The moving end of a cable chain has to travel with a router's carriage. This bracket connects them; the shop needs 150 a year.

- Datum: rear edge of the carriage's top plate, at its upper face. The plate is 20 mm thick and can be tapped in its edge.
- The chain runs crosswise behind the plate. Its end tab is 24 mm wide and its upper face lies 41 mm below the datum. Two M5 screws go through it, 26 and 86 mm behind the edge.
- A cable mast 8 mm thick and 50 mm wide stands against the bracket's rear and shares its screws into the plate. Seen from the front, its middle is 13 mm to the left of the tab's.
- Load from the chain: 20 N down and 45 N crosswise when the carriage accelerates hard.

The chain's tab lies lower than the plate and behind it, so an L of folded sheet reaches it in one piece. The upright leg lies against the plate's edge. The other leg runs back 100 mm and rests on top of the tab.

S235, 4 mm thick and 50 mm wide, is enough. The chain's weight acts about 56 mm behind the edge: 20 × 56 = 1.1 N·m, or 8 MPa at the bend. The crosswise 45 N tries to twist the bracket off the edge. Two M6 screws 28 mm apart take that with about 90 N each.

Those screws lie 10 mm below the datum, in the middle of the plate's thickness, and pass through the mast as well. The arm is as wide as the mast, so the mast's foot bears over its full width. The tab's holes are 13 mm off the arm's centreline. All holes are cut by the laser before folding.

CAD program (CadQuery, mm):

```python
"""Chain arm. The origin is in the plane of the plate's rear edge face, 41 mm below the datum, in the middle of the arm's width;
x runs to the right seen from the front, y back and z up."""

import cadquery as cq

CLEARANCE = {3: 3.4, 4: 4.5, 5: 5.5, 6: 6.6, 8: 9, 10: 11, 12: 13.5}  # ISO 273 medium
SHEET_T, BRACKET_T = 2, 4
GUIDE_H = 40
SEAT_T = 12
BEAM_TUBE_H = 250
BEAM_FRONT = 342
BEAM_BOTTOM = 955
BEAM_TOP = BEAM_BOTTOM + BEAM_TUBE_H
CARRIAGE_Y = BEAM_FRONT - SEAT_T - GUIDE_H
TOP_PLATE_Z, TOP_PLATE_T, TOP_PLATE_L = BEAM_TOP + SEAT_T + GUIDE_H, 20, 292
CHAIN_H = 36
CHAIN_TAB_L = 24
X_CHAIN_WIDTH, X_CHAIN_RADIUS, X_CHAIN_MOVING = 88, 100, 660
X_TRAY_Z = 998
X_LOOP = (168, 638, X_TRAY_Z + SHEET_T + CHAIN_H / 2 + X_CHAIN_RADIUS)
X_CHAIN_ARM_W = 50


def both(value, middle=0):
    return [middle - value, middle + value]


CHAIN_ARM_AT = cq.Vector(X_LOOP[0] - X_CHAIN_MOVING - X_CHAIN_ARM_W / 2, CARRIAGE_Y + TOP_PLATE_L, X_LOOP[2] + X_CHAIN_RADIUS + CHAIN_H / 2)
CHAIN_ARM_H = TOP_PLATE_Z + TOP_PLATE_T - CHAIN_ARM_AT.z
CHAIN_ARM_L = X_LOOP[1] + X_CHAIN_WIDTH / 2 - CHAIN_ARM_AT.y
CHAIN_ARM_FIXING = [(x, CHAIN_ARM_H - TOP_PLATE_T / 2) for x in both(14)]
# The holes of the chain's moving end tab
TAB_X = X_LOOP[0] - X_CHAIN_MOVING - CHAIN_TAB_L / 2 - CHAIN_ARM_AT.x
CHAIN_ARM_HOLES = [(TAB_X, y) for y in both(X_CHAIN_WIDTH / 2 - 14, X_LOOP[1] - CHAIN_ARM_AT.y)]

# Folded sheet with an inner radius of its thickness
arm = (
    cq.Workplane("YZ")
    .polyline([
        (0, 0),
        (CHAIN_ARM_L, 0),
        (CHAIN_ARM_L, BRACKET_T),
        (BRACKET_T, BRACKET_T),
        (BRACKET_T, CHAIN_ARM_H),
        (0, CHAIN_ARM_H),
    ])
    .close()
    .extrude(X_CHAIN_ARM_W / 2, both=True)
)
arm = arm.edges(cq.selectors.NearestToPointSelector((0, BRACKET_T, BRACKET_T))).fillet(BRACKET_T)
arm = arm.edges(cq.selectors.NearestToPointSelector((0, 0, 0))).fillet(2 * BRACKET_T)

fixing = cq.Workplane("XZ").pushPoints(CHAIN_ARM_FIXING).circle(CLEARANCE[6] / 2).extrude(-BRACKET_T)
tab_holes = cq.Workplane("XY").pushPoints(CHAIN_ARM_HOLES).circle(CLEARANCE[5] / 2).extrude(BRACKET_T)

result = arm.cut(fixing).cut(tab_holes)
```
